In the shoulder of a wafer robot's arm, a 16 mm wide toothed belt rolls round a pulley and must not wander off either end. One guard is needed at each end.

From the pulley's axis:

- The pulley's teeth are 72.2 mm across their tips; the belt's back runs at 73.8 mm.
- The shaft is 20 mm in diameter. A locknut clamps everything on it with 15 kN, and the guards lie in that stack.
- The narrowest neighbour in the stack is a spacer ring, 23.5 mm outside and 20.1 mm inside.
- The link turns round the pulley by 160°; its well is 78 mm in diameter.
- Cleanroom: no flaking coatings.
- Two per robot, 300 a year.

Each guard is a flat disc, clamped in the stack, so it needs no fixing of its own. Laser cutting from 1 mm sheet gives the whole shape.

The outside is 76 mm. That stands 1.1 mm above the belt's back, enough to guide its full edge, and leaves 1 mm to the link's well. The 20.2 mm hole centres the disc on the shaft with 0.1 mm of play all round.

The clamping force decides the material. Against the spacer ring, 15 kN acts on about 113 mm², which is 133 N/mm². Stainless 304 carries this below its yield of roughly 200 N/mm², so the stack doesn't settle and the nut stays tight. It also needs no coating where the belt's edge rubs.

The part in build123d (millimetres):

```python
"""Shoulder flange."""

from functools import cache
from build123d import *

B6804 = (20, 32, 7)
SHOULDER_FLANGE = (76, 1)
HANGING = (Align.CENTER, Align.CENTER, Align.MAX)
STANDING = (Align.CENTER, Align.CENTER, Align.MIN)


def above(z, points=((0, 0),)):
    return [Pos(x, y, z) for x, y in points]


def below(z, points=((0, 0),)):
    return [Pos(x, y, z) * Rot(180, 0, 0) for x, y in points]


def drilled(places, d, depth):
    with Locations(*places):
        Cylinder(d / 2, depth, align=HANGING, mode=Mode.SUBTRACT)


def raised(places, d, height):
    with Locations(*places):
        Cylinder(d / 2, height, align=STANDING)


@cache
def make_shoulder_flange():
    with BuildPart() as flange:
        raised(above(0), *SHOULDER_FLANGE)
        drilled(below(0), B6804[0] + 0.2, SHOULDER_FLANGE[1])
    return flange.part


result = make_shoulder_flange()
```
